Cross shaft that tilts a camera cradle. Datum: mid-plane of the head, x right; mm.
- Two bearings, bore 10, 4 wide, outer faces at x ±15.5. The shaft goes in from the left.
- Worm wheel, bore 10, from x −25.5 to −19.5, pressed on from the left.
- Wave washer 10.1 × 12.6, 0.6 high when fitted, against the left bearing.
- Limit cam, bore 10.06, x −11.2 to −4.2, held by an M2 screw at x −7, from above with the cradle level; the flats of both sockets below then face front and rear.
- Left sleeve: pushes on the wheel at x −25.5; its socket, 10.05 bore with flats 8.15 apart, ends at x −29.5.
- Right hub: touches the bearing's inner ring; its socket, 10.1 with flats 8.1 apart, has its floor at x 17.
- An M5 screw clamps each end.
- Load: 1.43 N m from the wheel (82 N at its teeth); 20 N of camera weight, half of it at x −41.
- 20,000 a year.

The wheel, washer and left bearing all need something to push against, so the shaft has one collar, 12.6 mm across, from x −19.5 to −16.1. The wheel stops on its left face and the wave washer on its right. Nothing right of the collar exceeds the 9.99 mm journal, so the shaft slides through both bearings and the cam.

The wheel's seat is knurled to 10.06 mm. It grips the 10 mm bore, and the left M5 screw adds clamping through the sleeve.

Both ends have flats 8 mm apart, to turn sleeve and hub. With an M5 thread inside, 1.5 mm of steel is left at the flats. Each thread is 12 mm deep. Bending is small: on the 10 mm bar, 82 N at 9 mm from the left bearing gives 8 MPa, and 10 N at 27 mm under 3 MPa.

Free-cutting steel turns and taps quickly from bar. An M2 thread 4.2 mm deep takes the cam's screw.

CAD program (build123d, mm):

```python
"""Tilt shaft. Here z is the brief's x: it runs right from the head's mid-plane; x points down with the cradle level."""

import math
from build123d import *

PRELOAD_GAP = 0.6
PAN_MODULE = 0.6
PAN_TEETH = 60
WHEEL_W = 6
WORM_PITCH_D = 9
WORM_X = (PAN_MODULE * PAN_TEETH + WORM_PITCH_D) / 2
UPRIGHT_FACE = 14.7
TILT_FLANGE_T = 0.8
TILT_BEARING_X = UPRIGHT_FACE + TILT_FLANGE_T
CAM_X = -11.2
CAM_SCREW = 4.2
SHAFT_D = 10
SHAFT_PLAY = 0.01
SHAFT_KNURL = 0.06
SHAFT_STUB_D = 9.9
SHAFT_FLATS = 8
SHAFT_COLLAR_D = 12.6
SHAFT_X, SHAFT_TAPPED, SHAFT_DRILLED, CAM_TAPPED = (-29, 17), 12, 14, 4.2
WHEEL_X = (-WORM_X - WHEEL_W / 2, -WORM_X + WHEEL_W / 2)
COLLAR_END = -TILT_BEARING_X - PRELOAD_GAP


def tan(degrees):
    return math.tan(math.radians(degrees))


def pad(x, y, z, draft, corner=0):
    """A rib or block over the spans x and y that grows from z[0] to z[1] with draft."""
    with BuildPart() as block:
        with BuildSketch(Plane((sum(x) / 2, sum(y) / 2, z[0]), (1, 0, 0), (0, 0, z[1] - z[0]))):
            if corner:
                RectangleRounded(abs(x[1] - x[0]), abs(y[1] - y[0]), corner)
            else:
                Rectangle(abs(x[1] - x[0]), abs(y[1] - y[0]))
        extrude(amount=abs(z[1] - z[0]), taper=draft)
    return block.part


def turned(*outline):
    """The solid of revolution about z of an outline of (radius, z)."""
    with BuildPart() as round_part:
        with BuildSketch(Plane.XZ):
            Polygon(*outline, align=None)
        revolve(axis=Axis.Z)
    return round_part.part


def tapped(start, way, size, drill, thread, depth):
    """A blind tapped hole: the thread at its major diameter, then the tap drill with its point."""
    return Plane(start, z_dir=way) * turned((0, 0), (size / 2, 0), (size / 2, thread), (drill / 2, thread), (drill / 2, depth), (0, depth + drill / 2 / tan(59)))


def both(span, side):
    return side * span[0], side * span[1]


UP = (0, 0, 1)
DOWN = (0, 0, -1)
RIGHT = (1, 0, 0)

(left, right), r, stub, knurl = SHAFT_X, (SHAFT_D - SHAFT_PLAY) / 2, SHAFT_STUB_D / 2, (SHAFT_D + SHAFT_KNURL) / 2
with BuildPart() as shaft:
    add(turned((0, left), (stub - 0.4, left), (stub, left + 0.4), (stub, WHEEL_X[0]), (knurl, WHEEL_X[0] + 0.5), (knurl, WHEEL_X[1]), (SHAFT_COLLAR_D / 2, WHEEL_X[1]),
               (SHAFT_COLLAR_D / 2, COLLAR_END), (r, COLLAR_END), (r, right - 0.3), (r - 0.3, right), (0, right)))
    for side in (-1, 1):
        for span in ((left, WHEEL_X[0] + 0.3), (TILT_BEARING_X - 0.3, right)):
            add(pad((-SHAFT_D, SHAFT_D), both((SHAFT_FLATS / 2, SHAFT_D), side), span, 0), mode=Mode.SUBTRACT)
    add(tapped((0, 0, left), UP, 5, 4.2, SHAFT_TAPPED, SHAFT_DRILLED), mode=Mode.SUBTRACT)
    add(tapped((0, 0, right), DOWN, 5, 4.2, SHAFT_TAPPED, SHAFT_DRILLED), mode=Mode.SUBTRACT)
    add(tapped((-r, 0, CAM_X + CAM_SCREW), RIGHT, 2, 1.6, CAM_TAPPED, CAM_TAPPED + 0.8), mode=Mode.SUBTRACT)

result = shaft.part
```
